- Fixed ring gear and housing of a two-stage planetary gearbox. Positions from its motor end.
- Motor side: an adapter spigot, 36.98 h6, enters 6.8 mm. A sprung plate grips a 37 mm bore at 6.9 to 7.4 mm.
- Output side: the end face at 41 mm meets a 42 mm flange, whose 36.98 h6 spigot reaches back to 30.5 mm.
- Both neighbours have radial M3 threads at 45°, 135°, 225° and 315°, 3.8 mm in from the tube's ends.
- First planets: three of 27 teeth, 9 mm off the axis, from 7.6 to 12.6 mm. Second: three of 21 teeth, 10.5 mm off, from 16.9 to 24.9. All module 0.5, 20°, shift -0.3.
- A 29.5 mm carrier turns from 25 to 30 mm.
- Peak torque 6 N m, up to 106 N a mesh. Dry, dusty air outside, grease inside.
- The ends must not be confused in assembly. 10,000 a year.

Both sets of planets reach the same pitch circle: 2 × 9 + 13.5 and 2 × 10.5 + 10.5 are both 31.5 mm. One ring of 63 teeth at module 0.5 serves them both, so a single broach stroke through the tube cuts it.

I turn it from C45 tube, 42 mm outside, and plate only the outside, since plating would alter the teeth. Both 37 mm seats are wider than the 32.45 mm tooth root, so the broach passes freely. The seats are 7.4 and 11 mm deep. Tooth tips are cut back to 30.5 mm, which clears the planets' roots by 0.27 mm and the carrier by 0.5 mm.

The wall is 4.8 mm over the teeth and 2.5 mm at the seats. Eight 3.2 mm holes are countersunk to 6.2 mm, so no head stands out. Four screws share 6 N m as 6 / 0.0185 / 4 = 81 N each. A notch 3 mm wide marks the motor's end.

CAD program (build123d, mm):

```python
"""Ring gear tube."""

import math
from build123d import *

LEAD_IN = 0.3  # chamfer of the tube's ends, inside and outside
GEARBOX_D = 42
RING_L = 41
RING_SEAT_D, FLANGE_SEAT_L, ADAPTER_SEAT_L = 37, 11, 7.4
RADIAL_ANGLES = (45, 135, 225, 315)
RADIAL_IN = 3.8  # from each end of the tube
RADIAL_HOLE = 3.2
RADIAL_SINK = 6.2
RING_NOTCH_ANGLE, RING_NOTCH_W, RING_NOTCH_L = 120, 3, 2.5
MODULE, PRESSURE_ANGLE, SHIFT = 0.5, 20, 0.3  # suns are shifted out, planets and ring in
RING_TEETH = 63
BACKLASH = 0.025  # off each wheel's tooth
ROOT_ROUND = 0.1
RING_TIP_D = 30.5  # shortened to clear the planets' roots
RING_ROOT_D = MODULE * (RING_TEETH + 2.5 - 2 * SHIFT)
UP = (Align.CENTER, Align.CENTER, Align.MIN)


def polar(r, angle):
    return r * math.cos(math.radians(angle)), r * math.sin(math.radians(angle))


def section(*corners):
    """Half section in the XZ plane through (diameter, z), (diameter, z, chamfer) or (diameter, z, -radius)."""
    with BuildSketch(Plane.XZ, mode=Mode.PRIVATE) as half:
        with BuildLine():
            Polyline([(c[0] / 2, c[1]) for c in corners], close=True)
        make_face()
        for d, z, edge in (c for c in corners if len(c) == 3):
            corner = half.vertices().sort_by_distance((d / 2, z, 0))[0]
            chamfer(corner, edge) if edge > 0 else fillet(corner, -edge)
    return half.sketch


def radial(r, z):
    """The four places of the radial screws, each with its z pointing outward."""
    return [Rot(0, 0, a) * Pos(r, 0, z) * Rot(0, 90, 0) for a in RADIAL_ANGLES]


def flank(teeth, shift, thinned, inner, outer, steps=4):
    """(radius, half angle) along an involute flank; it is radial inside the base circle."""
    alpha = math.radians(PRESSURE_ANGLE)
    base = MODULE * teeth / 2 * math.cos(alpha)
    at_base = (math.pi / 2 + 2 * shift * math.tan(alpha) - thinned / MODULE) / teeth + math.tan(alpha) - alpha
    first, last = (math.sqrt(max((r / base) ** 2 - 1, 0)) for r in (inner, outer))
    rolls = [first + (last - first) * math.sqrt(k / steps) for k in range(steps + 1)]
    points = [(base * math.hypot(1, t), math.degrees(at_base - t + math.atan(t))) for t in rolls]
    return points if inner >= base else [(inner, math.degrees(at_base)), *points]


def toothed(teeth, shift, thinned, root, tip, rounded=ROOT_ROUND):
    """Outline of a spur gear with a tooth on +x."""
    side, step = flank(teeth, shift, thinned, root / 2 + rounded, tip / 2), 360 / teeth
    radial_foot = side[0][1] == side[1][1]
    with BuildSketch(mode=Mode.PRIVATE) as outline:
        with BuildLine():
            for k in range(teeth):
                left, right = ([polar(r, k * step + way * a) for r, a in side] for way in (-1, 1))
                for points in (left, right):
                    if radial_foot:
                        Line(points[:2])
                    Spline(points[radial_foot:])
                ThreePointArc(left[-1], polar(tip / 2, k * step), right[-1])
                ThreePointArc(right[0], polar(root / 2, (k + 0.5) * step), polar(side[0][0], (k + 1) * step - side[0][1]))
        make_face()
    return outline.sketch


def ring_gear_bore():
    return toothed(RING_TEETH, -SHIFT, -BACKLASH, RING_TIP_D, RING_ROOT_D, 0)


teeth = ring_gear_bore()
with BuildPart() as tube:
    revolve(section((RING_SEAT_D, 0, LEAD_IN), (GEARBOX_D, 0, LEAD_IN), (GEARBOX_D, RING_L, LEAD_IN), (RING_SEAT_D, RING_L, LEAD_IN),
                    (RING_SEAT_D, RING_L - FLANGE_SEAT_L), (RING_TIP_D - 1, RING_L - FLANGE_SEAT_L), (RING_TIP_D - 1, ADAPTER_SEAT_L), (RING_SEAT_D, ADAPTER_SEAT_L)), Axis.Z)
    extrude(teeth, RING_L, dir=(0, 0, 1), mode=Mode.SUBTRACT)  # ring gear of both stages
    with Locations(radial(GEARBOX_D / 2, RADIAL_IN) + radial(GEARBOX_D / 2, RING_L - RADIAL_IN)):
        CounterSinkHole(RADIAL_HOLE / 2, RADIAL_SINK / 2, GEARBOX_D - RING_SEAT_D, 90)
    with PolarLocations(GEARBOX_D / 2, 1, RING_NOTCH_ANGLE):
        Box(2 * (GEARBOX_D - RING_SEAT_D), RING_NOTCH_W, RING_NOTCH_L, align=UP, mode=Mode.SUBTRACT)  # marks the motor's end

result = tube.part
```
